The sliding bumper of a robot vacuum cleaner needs a lower closure that also limits its 4 mm stroke. Measure from the body's centre (x right, y forward) and from the floor. The bumper is a half ring of 159 mm radius about (0, 3), ending at y 9. Six screw bosses end at height 20.7, on a 155.5 mm radius about that point, at 8.7, 44, 75.3, 104.7, 136 and 171.3 degrees from x; they take 2.2 x 9.5 mm screws. The chassis has a flange of 150 mm radius with its underside at 21, over a wall of 145.3 mm radius. Slots in the chassis, open outward from x ±149.6, run from y 5.05 to 11.45 at heights 21 to 30, and must stop the bumper both ways. Clear three fixed sensor collars, 28.4 x 11 mm, at 148.7 mm radius and 18, 90 and 162 degrees, and two 40 mm brush wells at (±104, 80). A 20 N knock off centre can land almost wholly on one slot. Stay 15 mm off the floor. 50,000 a year.

The strip is a flat half ring, 11 mm wide and 3.5 mm thick, screwed up against the bumper's bosses. Along the flanks its inner edge passes under the chassis flange with 0.3 mm to spare, which keeps the bumper from lifting.

At each end a hook, 4 mm wide and 2.4 mm thick, stands up 9.3 mm into its slot. The slot is 6.4 mm long, which leaves the 4 mm stroke. One hook can take nearly 20 N; at the very tip that would bend the root with 20 x 9.3 / 3.84 = 48 MPa, about as much as PC-ABS bears.

The notches round the sensors and brush wells follow the whole stroke, with about 0.4 mm of clearance. Those of the two side sensors are cut in three steps, and the cusps between the steps leave only 0.23 mm at 1 and 3 mm of stroke. At the nose this leaves only some 3 mm of strip, its weakest place, with the next screws about 40 mm to either side. The screw heads are sunk 1.9 mm, away from carpet edges.

It is injection moulded without slides, parted at the upper face, since the hooks point straight up.

The part in build123d (millimetres):

```python
"""Bumper strip."""

import math
from build123d import *

WALL = 2.5
DRAFT = 0.6
CLEAR_S = 2.4
SINK_S = 4.8
R = 159
BUMPER_Y, BUMPER_END, BUMPER_TRAVEL = 3, 9, 4
STRIP_Z = (17.2, 20.7)
STRIP_R = 148
STRIP_SCREW_R, STRIP_SCREW_ANGLES = 155.5, (8.7, 44, 75.3, 104.7, 136, 171.3)
HOOK_X, HOOK_Z = (150, 154), 30
CLIFF_R = 148.7
CLIFF_ANGLES = (18, 90, 162)
CLIFF_SIZE = (25, 7.6)
BRUSH_AT = (104, 80)
BULGE_R = 20


def polar(r, angle, centre=(0, 0)):
    return centre[0] + r * math.cos(math.radians(angle)), centre[1] + r * math.sin(math.radians(angle))


def outline(points):
    """A polygon; a third number rounds that corner."""
    with BuildSketch() as sketch:
        with BuildLine():
            Polyline([p[:2] for p in points], close=True)
        make_face()
        for x, y, *radius in points:
            if radius:
                fillet(sketch.vertices().sort_by_distance((x, y, 0))[0], radius[0])
    return sketch.sketch


def rect(x0, x1, y0, y1, r=0):
    with BuildSketch() as sketch:
        with Locations(((x0 + x1) / 2, (y0 + y1) / 2)):
            RectangleRounded(abs(x1 - x0), abs(y1 - y0), r) if r else Rectangle(abs(x1 - x0), abs(y1 - y0))
    return sketch.sketch


def discs(d, centres=((0, 0),)):
    with BuildSketch() as sketch:
        with Locations(*centres):
            Circle(d / 2)
    return sketch.sketch


def slot(p, q, width):
    with BuildSketch() as sketch:
        with Locations(((p[0] + q[0]) / 2, (p[1] + q[1]) / 2)):
            SlotCenterToCenter(math.dist(p, q), width, rotation=math.degrees(math.atan2(q[1] - p[1], q[0] - p[0])))
    return sketch.sketch


def twin(*sketches):
    """Sketches on the right, and their mirror images on the left."""
    return [*sketches, *[s.mirror(Plane.YZ) for s in sketches]]


def prism(sketches, z0, z1, draft=DRAFT, rounded=0):
    """Solids that have the sketches' size at z0 and narrow toward z1, where their edges may be rounded."""
    solids = []
    for sketch in sketches if isinstance(sketches, list) else [sketches]:
        for face in sketch.faces():
            solid = Solid.extrude(Pos(0, 0, z0) * face, (0, 0, z1 - z0))
            if draft:
                flanks = [f for f in solid.faces() if abs(f.normal_at().Z) < 0.5]
                solid = solid.draft(flanks, Plane((0, 0, z0), z_dir=(0, 0, z1 - z0)), draft)
            if rounded:
                solid = solid.fillet(rounded, solid.edges().group_by(Axis.Z)[-1 if z1 > z0 else 0])
            solids.append(solid)
    return solids


def pad(sketches, z0, z1, draft=DRAFT, on=Plane.XY, within=None, rounded=0, mode=Mode.ADD):
    solids = [on.location * s for s in prism(sketches, z0, z1, draft, rounded)]
    add([part for s in solids for part in (s & within).solids()] if within else solids, mode=mode)


def pocket(sketches, z0, z1, draft=DRAFT, on=Plane.XY, within=None, rounded=0):
    pad(sketches, z0, z1, draft, on, within, rounded, Mode.SUBTRACT)


def holes(d, centres, z0, z1, on=Plane.XY):
    pocket(discs(d, centres), z0, z1, 0, on)


def turned(points, a0=0, a1=360, centre=(0, 0)):
    """A solid of revolution from its (r, z) profile."""
    plane = Plane((*centre, 0), x_dir=(*polar(1, a0), 0), z_dir=(*polar(1, a0 - 90), 0))
    return Solid.revolve(plane * outline(points).face(), a1 - a0, Axis((*centre, 0), (0, 0, 1)))


def cliff_plane(angle):
    return Plane((*polar(CLIFF_R, angle), 0), x_dir=(*polar(1, angle - 90), 0), z_dir=(0, 0, 1))


def cliff_outline(grown):
    return rect(-CLIFF_SIZE[0] / 2 - grown, CLIFF_SIZE[0] / 2 + grown, -CLIFF_SIZE[1] / 2 - grown, CLIFF_SIZE[1] / 2 + grown, 1 + grown)


STRIP_SCREWS = [polar(STRIP_SCREW_R, a, (0, BUMPER_Y)) for a in STRIP_SCREW_ANGLES]


def bumper_turned(points, a0=0, a1=180):
    return turned(points, a0, a1, (0, BUMPER_Y))


z0, z1 = STRIP_Z
with BuildPart() as strip:
    pad(rect(-170, 170, BUMPER_END, 170), z1, z0 - 1, within=bumper_turned([(STRIP_R, z1), (STRIP_R + 0.1, z0, 0.5), (R - 0.1, z0, 1), (R, z1)]))
    for angle in CLIFF_ANGLES:  # room to ride past the cliff sensors and the brush wells
        sweep = cliff_plane(angle).location * cliff_outline(2.1)
        pocket([Pos(0, BUMPER_TRAVEL * k / 2) * sweep for k in range(3)], z1, z0 - 1, -DRAFT)
    pocket(twin(slot(BRUSH_AT, (BRUSH_AT[0], BRUSH_AT[1] + BUMPER_TRAVEL), 2 * BULGE_R + 0.8)), z1, z0 - 1, -DRAFT)
    pad(twin(rect(*HOOK_X, BUMPER_END + 0.05, BUMPER_END + WALL - 0.05)), z1, HOOK_Z)
    holes(SINK_S - 0.2, STRIP_SCREWS, z0, z0 + 1.9)
    holes(CLEAR_S, STRIP_SCREWS, z0, z1)

result = strip.part
```
